- Closes the belt drive on the right side of a robot's shoulder: IP30, indoors, taken off for belt service.
- Datum: the shoulder axis on the casting's flat side; x forward, z up, height outwards.
- The side is 59 mm in radius round the axis, and 50 mm round a rear lobe at x = -78.5, z = -63.6.
- Under the cover: a 37 mm pulley on the axis, with a screw head 26 mm high; a 33 mm pulley at x = -85.5, z = -69.2, up to 23 mm high; the belt between them; and flat on the casting round the axis a flange 93 mm across and 3 mm thick, with screw heads up to 8 mm high.
- M4 threads in the casting at (-36, 39), (37, -38) and (-121, -52).
- The upper arm's own cover sweeps past ahead and above, 69 mm from the axis; at its rear stop it stands only 2 mm above the rear lobe. Outwards there are about 80 mm to the neighbouring table.
- 1,200 a year.

The tallest thing inside is the screw head at 26 mm. With a 2.2 mm wall and a height of 31 mm, the inside stands at 28.8 and clears it by 2.8 mm.

The outline follows the casting's two lobes, so the cover adds nothing toward the passing arm. At 1,200 a year a mould pays, and ABS suits an indoor cover that is often handled. The walls have 1.5° of draft, and the top edge is rounded to 7 mm.

Screws from the full height would be long and their heads would stand proud. Each head sits in a recess at 23.5 mm, open toward the edge, on a hollow pillar that reaches down to the casting, so tightening presses on the pillar and not on the wall. An M4 × 30 then has 6.5 mm in the casting.

The gate lies under the rear lobe, on a small flat where it is trimmed.

CAD program (FreeCAD, mm):

```python
"""Right shoulder cover. Here the shoulder axis is at x = 85, y = 305; x is forward, y is up, and z is the height outwards from the casting."""

import math

import FreeCAD as App
import Part
from FreeCAD import Vector

J2_AHEAD, J2_HEIGHT = 85, 305
DRAFT = 1.2
COVER_DRAFT, COVER_WALL = 1.5, 2.2
CLEARANCE = {2: 2.4, 3: 3.4, 4: 4.5, 5: 5.5, 8: 9}
CAP_HEAD = {2: (3.8, 1.5), 3: (5.5, 2.5), 4: (7, 3), 5: (8.5, 4), 8: (13, 6)}  # ISO 4762: head, key


def toward(centre, distance, angle):
    return centre[0] + distance * math.cos(math.radians(angle)), centre[1] + distance * math.sin(math.radians(angle))


J2_AT, DRUM_R, RAKE = (J2_AHEAD, J2_HEIGHT), 59, 39  # the cheeks rise forward at the rake
LOBE_AT, LOBE_R = toward(J2_AT, 101, 180 + RAKE), 50
SHOULDER_SIDE = [(*J2_AT, DRUM_R), (1, 317, -25), (*LOBE_AT, LOBE_R), (80, 220, -25)]
SHOULDER_COVER_H, SHOULDER_COVER_EDGE = 31, 7
SHOULDER_SCREWS = [(*toward(J2_AT, DRUM_R - 6, a), a) for a in (133, -46)] + [(*toward(LOBE_AT, LOBE_R - 6, 165), 165)]


def tangents(circles, grow=0):
    """A taut line, anticlockwise round circles (x, y, r); r < 0 is a hollow. Gives start, middle and end of each arc."""
    pairs = zip(circles, circles[1:] + circles[:1])
    normals = [math.atan2(b[1] - a[1], b[0] - a[0]) - math.acos((a[2] - b[2]) / math.dist(a[:2], b[:2])) for a, b in pairs]
    arcs = []
    for k, (x, y, r) in enumerate(circles):
        sweep = (normals[k] - normals[k - 1]) % math.tau - (math.tau if r < 0 else 0)
        turns = [normals[k - 1] + sweep * part for part in (0, 0.5, 1)]
        arcs.append([(x + (r + grow) * math.cos(a), y + (r + grow) * math.sin(a)) for a in turns])
    return arcs


def outline(circles, z, grow=0):
    arcs = [[Vector(x, y, z) for x, y in arc] for arc in tangents(circles, grow)]
    edges = []
    for k, arc in enumerate(arcs):
        edges.append(Part.LineSegment(arcs[k - 1][2], arc[0]).toShape())
        edges.append(Part.Arc(*arc).toShape())
    return Part.Wire(edges)


def slope(depth, angle=DRAFT):
    return depth * math.tan(math.radians(angle))


def mound(circles, z0, z1, taper, edge=0, grow=0):
    """A drafted block, narrowing from z0 to z1, with a rounded edge at z1."""
    ends = [outline(circles, z0, grow), outline(circles, z1, grow - slope(abs(z1 - z0), taper))]
    part = Part.makeLoft(ends, True, True)
    if edge:
        part = part.makeFillet(edge, [e for e in part.Edges if abs(e.CenterOfMass.z - z1) < 0.001])
    return part


def block(x0, x1, y0, y1, z0, z1):
    return Part.makeBox(x1 - x0, y1 - y0, z1 - z0, Vector(x0, y0, z0))


def place(shape, x, y, angle):
    return shape.rotated(Vector(0, 0, 0), Vector(0, 0, 1), angle).translated(Vector(x, y, 0))


SCREW, SEAT = 4, 23.5
GATE_AT, GATE_ANGLE, GATE_WIDTH = toward(LOBE_AT, LOBE_R, -90), -90, 7  # in the outer wall, just above the rim
GATE_H = 2


def gate_land():
    """The small flat on which the gate is trimmed"""
    return place(block(-1, 0.02, -GATE_WIDTH / 2, GATE_WIDTH / 2, 0, GATE_H), *GATE_AT, GATE_ANGLE)


def shoulder_cover_form(inset):
    return mound(SHOULDER_SIDE, 0, SHOULDER_COVER_H - inset, COVER_DRAFT, SHOULDER_COVER_EDGE - inset, -inset)


def notches(grow):
    """The recess for each screw head, open toward the cover's edge."""
    r = CAP_HEAD[SCREW][0] / 2 + 0.8 + slope(30) + grow
    notch = mound([(0, 0, r), (14, 0, r + 2)], SEAT + 30, SEAT - grow, DRAFT, 0.5 + grow / 2)
    return [place(notch, *screw) for screw in SHOULDER_SCREWS]


def cover_outside():
    return shoulder_cover_form(0).fuse(gate_land()).removeSplitter().cut(notches(0))


def cover_inside():
    """The hollow, less a pillar under each screw, which is blended into the wall, with the screws' holes."""
    hole, hollow = CLEARANCE[SCREW] / 2 + slope(SEAT, 0.6), shoulder_cover_form(COVER_WALL)
    r, skirt = hole + 1.4 + slope(SEAT, 0.6), block(-400, 400, -400, 400, -1, SEAT - COVER_WALL + 0.2)
    pillar = mound([(0, 0, r), (10, 0, r)], SEAT, -1, 0.6)
    part = hollow.common(skirt).cut([place(pillar, *screw) for screw in SHOULDER_SCREWS])

    # the upright edges where the pillars' sides meet the wall
    upright = []
    for edge in part.Edges:
        centre = edge.CenterOfMass
        reach = min(math.dist((centre.x, centre.y), (x, y)) for x, y, _ in SHOULDER_SCREWS)
        if edge.BoundBox.ZLength > 10 and r + 0.5 < reach < r + 2:
            upright.append(edge)
    part = part.makeFillet(COVER_WALL / 2, upright)

    part = part.fuse(hollow.cut(skirt)).removeSplitter().cut(notches(COVER_WALL))
    holes = [Part.makeCone(hole, hole - slope(SEAT, 0.6), SEAT, Vector(x, y, 0)) for x, y, _ in SHOULDER_SCREWS]
    return [part] + holes


result = cover_outside().cut(cover_inside()).removeSplitter()
Part.show(result)
```
